The two jaws of a sprung phone clamp have hard plastic faces, and each needs a lining that grips the phone's edge without marking it.

- Jaw face: flat for 9 mm up from the plane of the phone's back, then leaning inward. It is 21 mm wide at the bottom and narrows by 4° a side.
- The bare faces stand 61 mm apart when shut and 94 mm when wide open. With both linings, the clamp must take phones 60 to 90 mm wide.
- Grip: 8 N on the narrowest phone, 23 N on the widest.
- Phone: up to 250 g, held by friction alone.
- It must stay on the jaw through daily use in dry rooms.
- Two a clamp, 100,000 a year.

Friction has to carry 2.5 N with only 8 N of grip. Rubber with a friction of about 0.5 gives 2 x 0.5 x 8 = 8 N over the two faces, three times the need; the real value is to be tested on phone cases.

The jaws set the thickness. Each lining must be more than 0.5 mm to reach a 60 mm phone and less than 2 mm to admit a 90 mm one. I take 1.5 mm, which gives a span of 58 to 91 mm.

The outline, 18 x 8 mm, fits the flat part of the face, whose width is still 19.8 mm near the top. At 23 N the pressure is 0.16 MPa. The pad is plain and flat, so it can be cut from self-adhesive NBR sheet with a steel-rule die, and needs no mould. Corners of 1 mm radius are less likely to peel.

The model, in CadQuery:

```python
"""Jaw pad."""

import cadquery as cq

PAD = (18, 8, 1.5)

result = (
    cq.Workplane("XY")
    .box(*PAD, centered=(True, True, False))
    .edges("|Z")
    .fillet(1)
)
```
